Crews swap a drone's 4 kg battery by hand, and it must sit in the same place every time. Design what it rests in.

- Datum: the hub's axis, y fore and aft.
- The battery is 152 mm (x) × 190 mm (y) × 65 mm, soft-sided, on a 1 mm foam mat.
- Foam pads 1 mm thick line whatever stops it sliding.
- Two 20 mm straps pass round battery and tray at y = ±45.
- Four M4 standoffs at x = ±84, y = ±72 hold the tray 2 mm above a deck.
- Connectors stand on the deck beyond y = ±103.
- The tray goes in through a round hatch of 272 mm.
- A hard landing gives 8 g downward; with the nose low, about 60 N of that pushes forward.
- 60 a year.

A flat floor with low stops is a natural sheet part, so it is laser-cut from 2 mm 5052, which bends without cracking, and folded on the brake.

Six stops keep the battery in place: one on each long side, two at each end. Each is 32 mm wide and 16 mm high, and stands 1 mm off the battery for its pad. The forward push puts 30 N on each of two stops. At 14 mm up that is 0.4 N m on a section of 21 mm³, or 20 MPa. Reliefs beside each stop let it fold without tearing the floor. The pads line only the stops' inner faces, so on square, raw top corners a soft battery set down askew could be pierced and catch fire. These corners are therefore rounded to 5 mm, and every edge of the blank is deburred before it is folded. The pads are trimmed to the same corners.

The side stops sit at y = 0, which leaves y = ±45 free for the straps. Four ears, 18 mm wide, reach out to the standoffs. The end stops' outer faces are at 98 mm, clear of the connectors, and everything passes the hatch. Twelve windows of 32 mm lighten the floor and leave 10 mm ribs; the mat covers their edges.

The model, in CadQuery:

```python
"""Battery tray."""

import cadquery as cq

M4_CLEAR = 4.5
PLATE_T = 2
BATTERY_SIZE = (152, 190, 65)
BATTERY_EDGE = 8
TRAY_PLAY = 1
TRAY_TAB_W = 32
TRAY_TAB_H = 16
TRAY_TAB_X = 40
TRAY_TAB_CORNER = 5
TRAY_RELIEF = 4
TRAY_SCREWS = [(x, y) for x in (-84, 84) for y in (-72, 72)]
TRAY_TABS = [(0, 0), (180, 0), *[(a, x) for a in (90, 270) for x in (-TRAY_TAB_X, TRAY_TAB_X)]]


def tray_stop(angle):
    """How far from the centre the inner face of a stop stands."""
    return BATTERY_SIZE[angle % 180 // 90] / 2 + TRAY_PLAY


def tray_floor():
    floor = (
        cq.Workplane("XY")
        .box(BATTERY_SIZE[0], BATTERY_SIZE[1] - 2 * PLATE_T, PLATE_T, centered=(True, True, False))
        .edges("|Z")
        .fillet(BATTERY_EDGE)
    )
    lugs = (
        cq.Workplane("XY")
        .pushPoints([(0.9 * x, y) for x, y in TRAY_SCREWS])
        .slot2D(0.2 * 84 + 18, 18)
        .extrude(PLATE_T)
    )
    holes = cq.Workplane("XY").pushPoints(TRAY_SCREWS).circle(M4_CLEAR / 2).extrude(PLATE_T)
    windows = (
        cq.Workplane("XY")
        .rarray(42, 42, 3, 4)
        .rect(32, 32)
        .extrude(PLATE_T)
        .edges("|Z")
        .fillet(6)
    )
    floor = floor.union(lugs).cut(holes).cut(windows)
    # Reliefs beside the stops
    for angle, across in TRAY_TABS:
        relief = (
            cq.Workplane("XY")
            .box(2 * TRAY_RELIEF, TRAY_TAB_W + 4, PLATE_T, centered=(True, True, False))
            .translate((tray_stop(angle), across, 0))
            .rotate((0, 0, 0), (0, 0, 1), angle)
        )
        floor = floor.cut(relief)
    return floor


def tray_tab(angle, across):
    """A stop of bent sheet, with its foot in the floor."""
    inner = tray_stop(angle)
    outer = inner + PLATE_T
    bend = 2 * PLATE_T  # outer radius
    return (
        cq.Workplane("XZ")
        .moveTo(inner + PLATE_T / 2 - 6, 0)
        .lineTo(outer - bend, 0)
        .tangentArcPoint((outer, bend), relative=False)
        .lineTo(outer, TRAY_TAB_H)
        .lineTo(inner, TRAY_TAB_H)
        .lineTo(inner, bend)
        .tangentArcPoint((outer - bend, PLATE_T), relative=False)
        .lineTo(inner + PLATE_T / 2 - 6, PLATE_T)
        .close()
        .extrude(TRAY_TAB_W / 2, both=True)
        # Round top corners spare a soft battery set down askew
        .edges(">Z")
        .edges("|X")
        .fillet(TRAY_TAB_CORNER)
        .translate((0, across, 0))
        .rotate((0, 0, 0), (0, 0, 1), angle)
    )


tray = tray_floor()
for angle, across in TRAY_TABS:
    tray = tray.union(tray_tab(angle, across))

result = tray
```
